Last gear and wheel shaft of a toy car's drive, as one piece. Datum: the gearbox's inner face on the wheel's axis, z toward the wheel.

- Driven by: a 12-tooth pinion, module 0.5, shift +0.3, 11 mm away, z 10.8 to 14.4; the stage is 2.67 to 1. On the same axis, a wheel 16.7 across fills z 8.6 to 10.8.
- Inner bearing: bore 4.9, z 1.5 (closed) to 5.4.
- Outer bearing: bore 9.1 at z 14.35, narrowing evenly to 8.73 at z 35.7. Its inner end stops the gear.
- Wheel hub: socket from z 36 to 46, bore 8.65 with flats 7.15 apart. A 2.6 × 8 screw comes through its 1.8 mm floor.

Torque reaches 0.057 N m at 138 rpm or less. In a fall the hub lands on the bearing after 0.25 mm, so the shaft sees only that much bending. 200,000 a year.

The tight spot is beside the driving gear. Its large wheel reaches to 11 − 8.35 = 2.65 mm from this axis, so the journal there can be little more than 4.8 mm thick. It starts at 4.7 and passes the wheel with about 0.2 mm.

The gear has 32 teeth, shifted −0.3 to suit the pinion. It spans z 11.4 to 14.2, which leaves 0.6 mm over the wheel below.

Outward the shaft tapers from 8.9 to 8.5 mm, parallel to the bearing's bore, so the mould's draft costs no play. Its last 10 mm carry two flats 7 mm apart. They run out in ramps, because a square step would be a notch just where a fall bends the shaft.

Acetal suits both teeth and bearings. A solid shaft this thick would sink, so it is cored from both ends: 2.7 mm through the journal, and a pilot for the wheel screw, which bites 6.2 mm.

CAD program (build123d, mm):

```python
"""Output gear."""

import math
from build123d import *

DRAFT = 1
PILOT = 2.05
WHEEL_X = 62
SHAFT_D, SHAFT_FLATS, SHAFT_RAMP = 8.5, 7, 1.8
SHOULDER_X = 56
SHAFT_END_X = 66
MODULE = 0.5
WHEEL_TEETH = 32
SHIFT = 0.3
BACKLASH = 0.12
GEAR_STEP = 2.8
GEAR_FIRST_Z = 3
OUTPUT_Z = GEAR_FIRST_Z + 3 * GEAR_STEP
JOURNAL_D = 4.7
JOURNAL_END = 2.1
JOURNAL_CORE, JOURNAL_CORE_Z = 2.7, 28  # its core pin meets that of the wheel screw's hole
DRIVE_X = 20  # the gearbox's inner face, from the car's middle like the other X sizes; z runs outward from here


def tan(degrees):
    return math.tan(math.radians(degrees))


def polar(r, degrees):
    return r * math.cos(math.radians(degrees)), r * math.sin(math.radians(degrees))


UP = (0, 0, 1)
DOWN = (0, 0, -1)


def level(z):
    return Plane.XY.offset(z)


def along(x):
    """The upright plane at x, drawn in y and z."""
    return Plane.YZ.offset(x)


def prism(plane, outline, height, draft=0, corner=0):
    """An outline extruded from a plane, to either side, narrowing by its draft."""
    with BuildPart() as solid:
        with BuildSketch() as sketch:
            Polygon(*outline, align=None)
            if corner:
                fillet(sketch.vertices(), corner)
        extrude(amount=abs(height), taper=draft)
        if height < 0:
            mirror(about=Plane.XY, mode=Mode.REPLACE)
    return solid.part.moved(plane.location)


def stub(at, way, d, length, draft=0):
    """A round post or hole, d across at its start, narrowing by its draft or widening if that is negative."""
    seat = Plane(at, z_dir=way)
    return Solid.make_cone(d / 2, d / 2 - length * tan(draft), length, seat) if draft else Solid.make_cylinder(d / 2, length, seat)


def pilot(at, way, depth):
    """The cored hole that a screw cuts its thread in."""
    return stub(at, way, PILOT, depth, 0.55 * DRAFT)


SHOULDER, SHAFT_END = SHOULDER_X - WHEEL_X, SHAFT_END_X - WHEEL_X


def shaft_end(plane, grow=0):
    """The shaft beyond its bearing; its two flats run out in ramps, and leave no notch."""
    r, flat, length = SHAFT_D / 2 + grow, SHAFT_FLATS / 2 + grow, SHAFT_END - SHOULDER
    side = [(r + 0.3, 0), (flat, SHAFT_RAMP), (flat - (length - SHAFT_RAMP) * tan(0.55 * DRAFT), length)]
    return (stub((0, 0, 0), UP, 2 * r, length, DRAFT / 2) & prism(along(-2 * r), side + [(-y, z) for y, z in side[::-1]], 4 * r)).moved(plane.location)


def gear(teeth, shift, z, width):
    """Involute teeth of 20 degrees; the first points along x."""
    pitch, pressure = MODULE * teeth / 2, math.radians(20)
    base, root, tip = pitch * math.cos(pressure), pitch - MODULE * (1.25 - shift), pitch + MODULE * (1 + shift)
    thick = MODULE * (math.pi / 2 + 2 * shift * math.tan(pressure)) - BACKLASH / 2

    def half_angle(r):
        roll = math.acos(min(base / r, 1))
        return math.degrees(thick / (2 * pitch) + math.tan(pressure) - pressure - math.tan(roll) + roll)

    start = max(base, root)
    radii = (start, (start + tip) / 2, tip)
    with BuildPart() as wheel:
        with BuildSketch(level(z)):
            with BuildLine():
                for k in range(teeth):
                    at, after = 360 * k / teeth, 360 * (k + 1) / teeth
                    rising, falling = [[polar(r, at + side * half_angle(r)) for r in radii] for side in (-1, 1)]
                    ThreePointArc(*rising)
                    Line(rising[-1], falling[-1])
                    ThreePointArc(*falling)
                    gap = [polar(root, at + half_angle(start)), polar(root, after - half_angle(start))] if root < start else []
                    Polyline(falling[0], *gap, polar(start, after - half_angle(start)))
            make_face()
        extrude(amount=width)
    return wheel.part


top, shoulder, end = OUTPUT_Z + GEAR_STEP, SHOULDER_X - DRIVE_X, SHAFT_END_X - DRIVE_X
with BuildPart() as output:
    add(gear(WHEEL_TEETH, -SHIFT, OUTPUT_Z, GEAR_STEP))
    add(stub((0, 0, JOURNAL_END), UP, JOURNAL_D, OUTPUT_Z - JOURNAL_END, -DRAFT / 2))
    add(stub((0, 0, top), UP, SHAFT_D + 2 * (shoulder - top) * tan(DRAFT / 2), shoulder - top, DRAFT / 2))
    add(shaft_end(level(shoulder)))
    chamfer(output.edges().group_by(Axis.Z)[-1], 0.35)
    add([pilot((0, 0, end), DOWN, end - JOURNAL_CORE_Z), stub((0, 0, JOURNAL_END), UP, JOURNAL_CORE, JOURNAL_CORE_Z - JOURNAL_END, 0.55 * DRAFT)], mode=Mode.SUBTRACT)

result = output.part
```
